The operator's panel of a stone saw hangs from a bought swivel arm. This part carries the arm beside the machine.

1. It is held from one side by a level 50 mm square tube that ends against it. Heights below are from that tube's axis.
2. The arm's socket is 70.2 mm square inside and 60 mm deep. Its mouth must sit at 465 mm.
3. Two M6 screws clamp the socket from the side away from the machine, 15 and 42 mm above its mouth.
4. The arm weighs 6.5 kg and reaches 760 mm, with a 12 kg panel at its end. Allow for a person leaning on the panel with 300 N.
5. Three cables, of 8, 5 and 4 mm, come from below and must reach the arm protected.

One is needed for each of 60 machines a year.

The socket asks for a 70 mm square, and the cables ask for a hollow one. A 70 x 70 x 6 tube in S235 answers both: the leads go up its open 58 mm inside. As bought, though, it may not enter the socket: a cold-formed tube of this size may measure up to 70.7 mm across, 0.5 mm too much. So the top 60 mm is ground to 70.0 mm across at most, and kept free of paint, which leaves the socket at least 0.2 mm of play.

Arm and panel give about 114 N m, and the leaning person adds 228 N m. On a section modulus of 28 cm³ that is about 12 MPa, a twentieth of the yield strength of S235. Over the 465 mm up to the socket, the leaning person tips the post by 0.0005 rad, which is 0.4 mm at the panel, so the post will hardly flex when someone presses the screen.

It is sawn to 565 mm. That fills the socket to its full 60 mm and leaves 15 mm below the side tube for the weld. The 6 mm wall takes the two M6 threads directly, so no nuts are needed inside where the cables run.

CAD program (CadQuery, mm):

```python
"""Pendant post. It stands on z = 0, which is 40 below the side tube's axis; +X points away from the machine.
ARM_LOW and ARM_Z are the heights of its lower end and of the socket's mouth in the machine."""

import cadquery as cq

TUBE_WALL = 6
ARM_LOW = 1275
ARM_Z = 1780
ARM_TUBE = 70


def tube(plane, w, h, wall, length):
    """A hollow section to EN 10219."""
    outer = cq.Workplane(plane).rect(w, h).extrude(length).edges("|Z").fillet(1.5 * wall)
    inner = cq.Workplane(plane).rect(w - 2 * wall, h - 2 * wall).extrude(length).edges("|Z").fillet(0.5 * wall)
    return outer.cut(inner)


SOCKET_ZS = (15, 42)

post = tube("XY", ARM_TUBE, ARM_TUBE, TUBE_WALL, ARM_Z + 60 - ARM_LOW)  # the top 60 is ground to 70.0 across at most, and not painted
holes = (
    cq.Workplane("YZ", origin=(ARM_TUBE / 2, 0, 0))
    .pushPoints([(0, ARM_Z - ARM_LOW + z) for z in SOCKET_ZS])
    .circle(6 / 2)
    .extrude(-TUBE_WALL)
)
post = post.cut(holes)

result = post
```
